A toy's drive wheel also works a slider that waves its legs. All positions are measured outwards from the toy's middle plane.

- Axle: knurled steel end, 2.8 mm across, from 13.25 to 17.5 mm. It passes 90 mN·m.
- Tyre: rubber, 6 mm wide, 24.4 mm inside when free and 30 mm outside, with a groove 0.6 mm deep round the middle of its bore. It must not creep off.
- Slider: has an upright slot 3.95 mm wide, from 19.65 to 22.1 mm, and must move 2.4 mm fore and aft per turn. A held leg pushes back with 60 N. The slider's bar passes the wheel at 19.5 mm.
- Gearbox: its bearing ends at 12.7 mm.
- 250 rpm, on household floors, 100,000 a year.

To move the slider without another part, the wheel carries its own eccentric: a peg 1.2 mm off centre, 3.8 mm across at its tip and 2.7 mm long. At 60 N, acting 1.7 mm from the wheel's face, it sees 60 x 1.7 / 5.4 = 19 MPa. The 0.4 mm fillet at its root ends before the slider begins.

Acetal slides well in the greased slot and grips the axle's knurl, and moulding makes wheel and peg in one piece. The peg covers the axle's line, so the bore is blind: 2.74 mm across and 4.5 mm deep, under a 1.5 mm web.

The rim is 25 mm across, which stretches the tyre by 0.6 mm. A bead 0.6 mm high round the middle sits in the tyre's groove. The mould parts and is gated there, so the tyre hides both marks. Between hub and rim the wheel is hollow from inside, which keeps the sections thin.

The part in build123d (millimetres):

```python
"""Wheel. z runs outwards from its inner face, which lies 13 mm from the toy's middle plane."""

import math
from build123d import *

DRAFT, LEAD_IN = 0.6, 0.3
WALL_FILLET = 0.8
THROW = 1.2
CRANK_D, CRANK_LENGTH, CRANK_FILLET = 3.8, 2.7, 0.4  # the fillet ends short of the slider
AXLE_BOSS_D = 5.6
WHEEL_PRESS = 2.74
WHEEL_W = 6
RIM_D = 25
BEAD = 0.6


def lean(height, draft=DRAFT):
    return abs(height) * math.tan(math.radians(draft))


def post(x, y, z0, z1, d, draft=DRAFT):
    """A drafted round that is d across at z1 and wider toward z0."""
    return Solid.make_cone(d / 2 + lean(z1 - z0, draft), d / 2, abs(z1 - z0), Plane((x, y, z0), x_dir=(1, 0, 0), z_dir=(0, 0, z1 - z0)))


def peg(x, y, z0, z1, d):
    """A drafted post whose tip at z1 has a lead-in."""
    body = post(x, y, z0, z1, d)
    return body.chamfer(LEAD_IN, None, [body.edges().filter_by(GeomType.CIRCLE).sort_by(SortBy.RADIUS)[0]])


def corners_of(shape, hand):
    """The sharp edges of a solid: its inside corners (hand -1) or its outside corners (hand 1)."""
    sides = {}
    for face in shape.faces():
        for edge in face.edges():
            sides.setdefault(edge, []).append((face.normal_at(edge @ 0.5), edge % 0.5))
    return ShapeList(edge for edge, ((a, way), *other) in sides.items() for b, _ in other if a.get_angle(b) > 20 and hand * a.cross(b).dot(way) > 0)


def rim_line(radius):
    """From the inner face to the outer: the tyre's seat with the bead that keeps it on."""
    middle = WHEEL_W / 2
    return [(radius, 0), (radius, middle - 1.3), (radius + BEAD, middle - 0.5), (radius + BEAD, middle + 0.5), (radius, middle + 1.3), (radius, WHEEL_W)]


web, rim = WHEEL_W - 1.5, RIM_D / 2
with BuildPart() as wheel:
    with BuildSketch(Plane.XZ) as section:
        Polygon((WHEEL_PRESS / 2 + 0.3, 0), (AXLE_BOSS_D / 2, 0), (AXLE_BOSS_D / 2 + 0.1, web), (rim - 1.5, web), (rim - 1.4, 0), *rim_line(rim), (0, WHEEL_W), (0, web), (WHEEL_PRESS / 2, web), (WHEEL_PRESS / 2, 0.3), align=None)
        fillet([corner for corner in section.vertices() if abs(corner.Y - web) < 0.01 and corner.X > AXLE_BOSS_D / 2], WALL_FILLET)
    revolve(axis=Axis.Z)
    add(peg(THROW, 0, WHEEL_W, WHEEL_W + CRANK_LENGTH, CRANK_D))  # the eccentric that works the slider
    fillet(corners_of(wheel.part, -1).sort_by(Axis.Z)[-1], CRANK_FILLET)

result = wheel.part
```
